Two thin water tubes leave the top of each front finger on a soft gripper. Left loose, they can stray into the path of the key that releases the head. This clip keeps a pair together.

- Tubes: silicone, 2 mm outside, 1 mm bore, side by side. They leave ports 3.6 mm apart, then lean over by 24° in the plane of the ports, and run parallel where the clip sits.
- The tubes are threaded through from their free ends before these are connected.
- It must not pinch a tube; one works at -0.7 bar.
- It carries no load beyond the tubes' own spring, under fresh water.
- 20 are needed a year.

Leaning the tubes by 24° brings them closer together: 3.6 × cos 24° = 3.3 mm between centres, and the two bores follow that. Each bore is 2.3 mm for a 2 mm tube, so the clip slides along the pair without squeezing it, and is captive once the tubes are connected. One end of each bore has a lead-in.

It is 10 mm long, which keeps the tubes parallel. The outside is a rounded oval that tapers from 6.5 to 4 mm across. At the thin end 0.85 mm of wall remains outside the bores, and about 1 mm stands between them.

Nothing loads it, so rigid resin will do. It is vat printed standing on its wide end, which gives it a firm footing and keeps both bores upright to drain.

CAD program (FreeCAD, mm):

```python
"""Tube clip."""

import math
import FreeCAD as App
import Part
from FreeCAD import Vector

BELLY = 5.5  # from the finger's gripping face to the farther of its two ports
CHANNEL_X = {"curl": BELLY, "sucker": 1.9}
EDGE = 0.3  # broken edges and lead-ins
TUBE_LEAN = 24
CLIP_L = 10
CLIP_W0 = 4
CLIP_W1 = 6.5
CLIP_BORE = 2.3  # the clip is captive on its two tubes, and slides on them without pinching
PORT_SPAN = CHANNEL_X["curl"] - CHANNEL_X["sucker"]
CLIP_SPAN = PORT_SPAN * math.cos(math.radians(TUBE_LEAN))


def lead_in(d):
    """The chamfer at the mouth of a hole that runs down from z = 0."""
    r = d / 2 + EDGE
    return Part.makeCone(0, r, r, Vector(0, 0, -r))


def slot(span, w, z):
    """The outline of a slot along X, at height z."""
    x, r = span / 2, w / 2
    return Part.Wire([
        Part.Arc(Vector(x, -r, z), Vector(x + r, 0, z), Vector(x, r, z)).toShape(),
        Part.LineSegment(Vector(x, r, z), Vector(-x, r, z)).toShape(),
        Part.Arc(Vector(-x, r, z), Vector(-x - r, 0, z), Vector(-x, -r, z)).toShape(),
        Part.LineSegment(Vector(-x, -r, z), Vector(x, -r, z)).toShape(),
    ])


clip = Part.makeLoft([slot(CLIP_SPAN, CLIP_W0, 0), slot(CLIP_SPAN, CLIP_W1, CLIP_L)], True, True)
for x in (-CLIP_SPAN / 2, CLIP_SPAN / 2):
    clip = clip.cut(Part.makeCylinder(CLIP_BORE / 2, CLIP_L, Vector(x, 0, 0)))
    clip = clip.cut(lead_in(CLIP_BORE).translated(Vector(x, 0, CLIP_L)))

result = clip
Part.show(result)
```
